Each leg of a drone's landing gear, a 16 mm tube leaning 17.5° outward, with a 3.2 mm cross hole 12 mm from its top end and square to the plane of the lean, hangs from the flat underside of the hub through this bracket. From the point where the leg's axis meets that underside, four M3 screws come down through a 2.5 mm plate at 3.5 mm inward and 6.5 mm outward, each 13.5 mm to either side, while a hopper wall runs parallel to the leg 10.7 mm inward of its axis. A drifting landing, shared evenly by two legs, pushes the foot inward with 60 N, 347.5 mm below the plate. The leg must come off for repair; 480 brackets are needed a year.

60 N x 347.5 mm is 21 N·m, and all of it passes through four small screws. The bracket tips about its inner edge, 17.5 mm from the outer screws. If those two carried everything, each would see 21,000 / (2 x 17.5) = 600 N, which M3 threads in 6061 can take. The thinner outer row still has about 5 mm of thread.

The body is a 21 mm square boss along the leg, so its face stays 0.2 mm off the hopper wall. At the top it widens to 34 mm, which puts the screws clear beside the boss. The top face is cut at 17.5° to sit flat under the plate.

A 16.15 mm bore, 24 mm deep, holds the tube, and a cross hole takes an M3 bolt that frees the leg. Boss and bore are milled along the leg's axis, then the slanted top on an angle plate.

CAD program (FreeCAD, mm):

```python
"""Leg bracket. The origin is where the leg's axis meets the plate's underside; Z runs up the leg and X outward, so the plate lies tilted 17.5 degrees."""

import math

import FreeCAD as App
import Part
from FreeCAD import Vector

M3, M3_CLEAR = 3, 3.2
SOCKET_PLAY = 0.15
LEG_D = 16
LEAN = 17.5
LEG_BOSS, LEG_BOSS_R, BRACKET_W, BRACKET_EAR, BRACKET_L, BRACKET_FLOOR = 21, 7, 34, 7, 30, 6
BRACKET_SCREWS = [(x, y) for x in (-3.5, 6.5) for y in (13.5, -13.5)]
LEG_BOLT = 12

half = LEG_BOSS / 2
rise = half * math.tan(math.radians(LEAN))
ears = Part.Face(Part.makePolygon([
    Vector(-half, -BRACKET_W / 2, -BRACKET_EAR),
    Vector(half, -BRACKET_W / 2, -BRACKET_EAR),
    Vector(half, -BRACKET_W / 2, -rise),
    Vector(-half, -BRACKET_W / 2, rise),
    Vector(-half, -BRACKET_W / 2, -BRACKET_EAR),
])).extrude(Vector(0, BRACKET_W, 0))

boss = Part.makeBox(LEG_BOSS, LEG_BOSS, BRACKET_L - BRACKET_EAR, Vector(-half, -half, -BRACKET_L))
boss = boss.makeFillet(LEG_BOSS_R, [e for e in boss.Edges if e.BoundBox.ZLength > 1])
bracket = ears.fuse(boss).removeSplitter()

bore = (LEG_D + SOCKET_PLAY) / 2
foot = Vector(0, 0, -BRACKET_L)
bracket = bracket.cut(Part.makeCylinder(bore, BRACKET_L - BRACKET_FLOOR, foot))
bracket = bracket.cut(Part.makeCone(bore + 0.5, bore, 0.5, foot))
bracket = bracket.cut(Part.makeCylinder(
    M3_CLEAR / 2, BRACKET_W,
    Vector(0, -BRACKET_W / 2, -BRACKET_FLOOR - LEG_BOLT), Vector(0, 1, 0)))
for x, y in BRACKET_SCREWS:
    screw = Part.makeCylinder(M3 / 2, 24, Vector(x, y, -12))
    bracket = bracket.cut(screw.rotated(Vector(0, 0, 0), Vector(0, 1, 0), LEAN))

result = bracket.removeSplitter()
Part.show(result)
```
